On top of a drone sits a round puck with the satellite receiver and compass. This part closes it from above.

- Base: 100 mm across at the seam. A spigot 1.4 mm high, 48.2 mm in radius at the seam and 47.4 at its top, enters this part. The joint is permanent and must keep rain out.
- Receiver: a 50 mm square board with rounded corners, its top 0.4 mm below the seam. A 25 mm square antenna in the middle reaches 3.6 mm above the seam. Two screw heads, 21 mm from the centre, reach 1.4 mm above it.
- Satellite signals from the whole sky must pass through, and nothing magnetic may be used.
- Sun, rain, and hands that grip it.
- 300 a year.

Radio signals rule out metal and carbon, and sunlight favours ASA. It is injection moulded with an even 1.6 mm wall, so the signal meets the same thickness almost everywhere.

The shape is a plain shallow dome, 13 mm high at the crown. Water runs off it, and the inside stands 11.4 mm above the seam, which leaves 7.8 mm over the antenna. It has no holes, ribs or screw bosses: the base carries the receiver, and the joint is bonded, so nothing here can leak or shade the antenna.

At the seam the inner radius is 48.4 mm. That leaves 0.2 mm around the spigot for adhesive. The dome releases straight off its core, with a pin gate at the crown.

CAD program (build123d, mm):

```python
"""Puck cap."""

from build123d import *

PUCK_Z = 120
PUCK_R = 50
PUCK_WALL = 1.6
NECK_R, NECK_Z = 19.6, PUCK_Z - 12
PUCK = [(0, 13), (20, 12), (36, 9), (46, 4.6), (PUCK_R, 0)]


def inset(points, wall):
    """The points of a curve, moved by wall to the right of its direction; the first keeps its distance from the axis."""
    moved = []
    for k, (x, y) in enumerate(points):
        a, b = Vector(points[max(k - 1, 0)]), Vector(points[min(k + 1, len(points) - 1)])
        way = (b - a).normalized() if k else Vector(1, 0)
        moved.append((x + wall * way.Y, y - wall * way.X))
    return moved


def puck_body(side, wall=0):
    """The puck above (1) or below (-1) its seam, less a wall. The lower half is the base's shape and is not built here; it is flat where the puck sits on its post, the neck."""
    curve = PUCK if side > 0 else [(NECK_R, PUCK_Z - NECK_Z), *PUCK[2:]]
    curve = [(r, side * z) for r, z in [*inset(curve, wall)[:-1], (PUCK_R - wall, 0)]]
    with BuildPart() as body:
        with BuildSketch(Plane.XZ):
            with BuildLine():
                Spline(curve, tangents=[(1, 0), (0.2, -side)])
                Polyline(curve[-1], (0, 0), *([] if side > 0 else [(0, curve[0][1])]), curve[0])
            make_face()
        revolve(axis=Axis.Z)
    return body.part


with BuildPart() as cap:
    add(puck_body(1))
    add(puck_body(1, PUCK_WALL), mode=Mode.SUBTRACT)

result = cap.part
```
